Three silicone-jacketed leads, 6 mm in diameter, leave a drone motor through an oblong plastic neck, and this plug closes the neck round them. Together with the resin above it, which sets round the leads where they bend into the motor, it takes their pull of up to 100 N. The neck's bore measures 16.9 x 13.3 mm at a ledge at its lower end and widens upward by 2 degrees per side for 7 mm; from the bore's centre the leads pass at (-3.2, 2.6), (0, -2.9) and (3.2, 2.6) mm. Liquid resin is poured on top and must not run out, mist and rinse water come from below, the leads are threaded from above, and 40,000 are needed a year.

It has to seal on four surfaces at once: the bore and three jackets. Rubber does that by squeeze alone. EPDM stands water, weather and spray, and is pressed in a two-plate mould that parts at the wide end.

The outside follows the neck's taper but is 0.1 mm larger all round. A pull on the leads drags it down into the taper and onto the ledge, so it grips harder. Rubber alone does not hold 100 N, though: squeezed by a tenth, at a modulus of about 3 MPa, it presses with some 0.3 MPa on 280 mm2 of jacket, and with a friction of 0.5 that holds about 40 N, less when wet. The resin round the bends must take the rest, so the leads are not to be pulled until it has cured.

The holes are 5.4 mm, a tenth under the leads, which stops the resin. At the given positions 1.0 mm of rubber remains between them. A chamfer at the top of each hole, 0.25 mm wide and 0.5 mm deep, starts the lead.

Its height is 6 mm. That leaves the upper part of the neck to the resin.

CAD program (CadQuery, mm):

```python
"""Grommet. A plug that goes in from the wide end of the neck; a pull on the leads seats it harder in its taper and on its ledge.

The origin is on the motor's axis: the bore's centre is at x = 62.85, y = 0, and the ledge at z = -15.5, with the wide end up.
"""

import math
import cadquery as cq

EDGE = 0.25
HOOD_WALL = 1.6
OUTLET_X = 62.85
OUTLET_L = 20
OUTLET_W = 16.4
OUTLET_H = 17
OUTLET_DRAFT = 2
LEDGE_T = 1.5
GROMMET_H, GROMMET_PRESS = 6, 0.1
GROMMET_Z = LEDGE_T - OUTLET_H
LEAD_D = 6
LEAD_PITCH = 6.4
LEADS_Y = 0.75
GRIP_D = 0.9 * LEAD_D  # the grommet squeezes each lead by a tenth


def polar(r, angle):
    return r * math.cos(math.radians(angle)), r * math.sin(math.radians(angle))


def lean(height, angle):
    return height * math.tan(math.radians(angle))


LEAD_ANGLES = (150, 270, 30)  # the three leads, about the middle of their triangle
LEAD_PLACES = [(x, y + LEADS_Y) for x, y in (polar(LEAD_PITCH / math.sqrt(3), a) for a in LEAD_ANGLES)]  # about the middle of the outlet


def outlet_outline(inset, z):
    """The oblong neck at a height or, with an inset, its bore or this plug."""
    grown = lean(z + OUTLET_H, OUTLET_DRAFT) - inset
    return (
        cq.Sketch()
        .rect(OUTLET_L + 2 * grown, OUTLET_W + 2 * grown)
        .vertices()
        .fillet(OUTLET_W / 2 + grown - 0.5)
        .reset()
        .moved(cq.Location(cq.Vector(OUTLET_X, 0, z)))
    )


def grommet_holes():
    """One for each lead, with a lead-in on the side from which it is threaded."""
    top = GROMMET_Z + GROMMET_H
    hole = (
        cq.Workplane("XZ")
        .polyline([(0, GROMMET_Z), (GRIP_D / 2, GROMMET_Z), (GRIP_D / 2, top - 2 * EDGE), (GRIP_D / 2 + EDGE, top), (0, top)])
        .close()
        .revolve(360, (0, 0, 0), (0, 1, 0))
        .val()
    )
    return (
        cq.Workplane("XY")
        .pushPoints([(OUTLET_X + x, y) for x, y in LEAD_PLACES])
        .eachpoint(lambda loc: hole.moved(loc))
    )


grommet = (
    cq.Workplane("XY")
    .placeSketch(*[outlet_outline(HOOD_WALL - GROMMET_PRESS, z) for z in (GROMMET_Z, GROMMET_Z + GROMMET_H)])
    .loft()
    .cut(grommet_holes())
)

result = grommet
```
